- Task: anchor for the slotted stay that stops an opened robot door.
- Datum: underside of the plate it hangs from; distances run downward.
- Plate: 3 mm aluminium, 6.6 mm hole, with an M6 nut, 5.2 mm high, above.
- Stay: steel strip, 3 mm thick, lying from 11.2 to 14.2 mm, with an 8.3 mm slot. It slides and turns on the stud each time the door moves.
- A washer, 12 mm across and 1 mm thick, with an M4 x 6 screw keeps the stay from dropping.
- Load: 450 N along the stay, when someone leans on the open door.
- Indoors, no regular greasing.
- Two per robot, 2,000 robots: 4,000 a year.

The pull acts about 12.7 mm below a thin plate, so the stud must not rock: 450 N x 12.7 mm = 5.7 N m. I turn it from 17 mm hexagon bar. Over the half width of 8.5 mm the moment becomes 670 N, which the clamp of the M6 thread exceeds several times. A narrow hexagon would load the nut and the soft plate harder.

The hexagon is 10.5 mm long and ends just above the stay. Below it an 8 mm journal, 4 mm long, leaves the 3 mm strip about 1 mm of float, so the washer never pinches it. The slot has 0.3 mm of play.

The journal is tapped M4 for the retaining screw. Even so its root sees only about 21 MPa. The thread above is 10 mm long, for plate and nut.

Stainless steel 303 keeps the sliding surface free of plating that would wear off. All diameters are turned on one axis.

The part in CadQuery (millimetres):

```python
"""Stay stud, drawn upside down: z = 0 is the plate's underside, and z runs downward from there."""

import math
import cadquery as cq

PITCH = {3: 0.5, 4: 0.7, 5: 0.8, 6: 1, 8: 1.25, 12: 1, 16: 1}  # M12 and M16 are fine threads
TAP_DEPTH = {3: 5.5, 4: 8, 5: 16, 6: 16, 8: 20}
STUD_THREAD = 10
STUD_M = 6
STAY_STUD_AF = 17
STAY_STUD_L = 10.5
STAY_JOURNAL = (8, 4)


def lead_in(tapped):
    """A journal's chamfer; a tapped one keeps its end for the washer."""
    return 0.3 if tapped else 0.5


def tap_drill(thread):
    return round(thread - PITCH[thread] + 0.01, 1)


def drill_depth(thread):
    return TAP_DEPTH[thread] + 3 * PITCH[thread]


d = STAY_STUD_AF
length = STAY_STUD_L
thread = 4
journal_d, journal_l = STAY_JOURNAL

result = (
    cq.Workplane("XY")
    .polygon(6, d / math.cos(math.radians(30)))
    .extrude(length)
    .faces("<Z")
    .workplane()
    .circle(STUD_M / 2)
    .extrude(STUD_THREAD)
    .faces("<Z")
    .edges()
    .chamfer(0.6 * PITCH[STUD_M])
    .faces(">Z")
    .workplane()
    .circle(journal_d / 2)
    .extrude(journal_l)
    .faces(">Z")
    .edges()
    .chamfer(lead_in(tapped=True))
    .faces(">Z")
    .workplane()
    .hole(thread, TAP_DEPTH[thread])
    .faces(">Z")
    .workplane()
    .hole(tap_drill(thread), drill_depth(thread))
)
```
